- Holds a row of fuse holders and an isolator at the right depth behind a clear protective hood, so that they can be worked with the hood on.
- Datum: the row's middle, on the front face of a 2 mm steel mounting plate.
- Plate: 4.2 mm screws at x ±142, z ±18, driven from the front.
- Device rail: 250 mm long, 35 mm wide, lying along x, screwed on at x ±100 with 4.2 mm tapping screws, which cut their thread in this part.
- From the rail's back, the devices' shoulders reach 43.5 mm forward and their noses 63.5 mm.
- Hood: inner face 130 mm from the plate, outer face 132 mm. The shoulders stay behind it; the noses must stand through its windows.
- Two insulated leads pass vertically between rail and plate.
- Two cable bushings, 46 mm across, sit on the plate at x ±170, z 50. Keep off them.
- Load: 0.9 kg of devices, centred about 32 mm from the rail's back.
- 300 a year.

The hood sets the height. With the rail's back 85 mm from the plate, the shoulders end at 128.5 mm, 1.5 mm behind the hood, and the noses stand 16.5 mm out of it. Another 2 mm of height would push the shoulders into the hood.

I make the part from one strip of 2 mm galvanised sheet, laser cut and folded four times to a hat section. It is open above and below, so the two leads run straight through under the rail.

Between its bends the top is flat for 256 mm, enough for the 250 mm rail. The feet turn outward, so a screwdriver reaches their screws past the top.

The strip is 56 mm high, which leaves about 5 mm to the bushings. The devices' weight, 85 + 32 = 117 mm out, gives 0.9 × 9.81 × 0.117 = 1.0 N·m. Over screws 36 mm apart, that is about 14 N on each upper one.

The model, in OpenSCAD:

```openscad
// Fuse bridge. A hat section, its feet on z = 0, the plate's front face.
// Here z runs forward from the plate, and y is the brief's z.

$fn = 96;
eps = 0.1;

function corners(u, v) = [for (a = [-1, 1], b = [-1, 1]) [a * u, b * v]];

T = 2;  // thickness of the sheet, and inside radius of its bends
GRID = 25;
FUSE_RAIL = [0, 1010, 250];
FUSE_BRIDGE = [260, 56, 85];  // it lifts the fuse rail, so that isolator and holders are worked through the hood
FUSE_BRIDGE_SCREWS = corners(142, 18);

w = FUSE_BRIDGE[0];
h = FUSE_BRIDGE[1];
rise = FUSE_BRIDGE[2];
foot = 22;

module holes(points, d, start, end) {
    for (p = points)
        translate([p[0], p[1], start - eps])
            cylinder(d = d, h = end - start + 2 * eps);
}

// The device rail's two screws.
function fixings(x, z, length) =
    let (reach = floor((length / 2 - 20) / GRID) * GRID)
    [[x - reach, z], [x + reach, z]];

// The space below the sheet, bounded by its lower face.
module underside() {
    margin = 5 * T;
    offset(r = -2 * T) offset(delta = 2 * T)
        offset(r = T) offset(delta = -T)
            union() {
                translate([-w / 2, -margin])
                    square([w, rise - T + margin]);
                translate([-w / 2 - foot - margin, -margin])
                    square([w + 2 * (foot + margin), margin]);
            }
}

// The section of folded sheet.
module folded() {
    intersection() {
        difference() {
            offset(r = T) underside();
            underside();
        }
        translate([-w / 2 - foot, -1])
            square([w + 2 * foot, rise + 2]);
    }
}

module bridge() {
    difference() {
        rotate([90, 0, 0])
            linear_extrude(height = h, center = true)
                folded();
        holes(FUSE_BRIDGE_SCREWS, 5, 0, T);
        holes(fixings(0, 0, FUSE_RAIL[2]), 3.3, 0, rise);
    }
}

bridge();
```
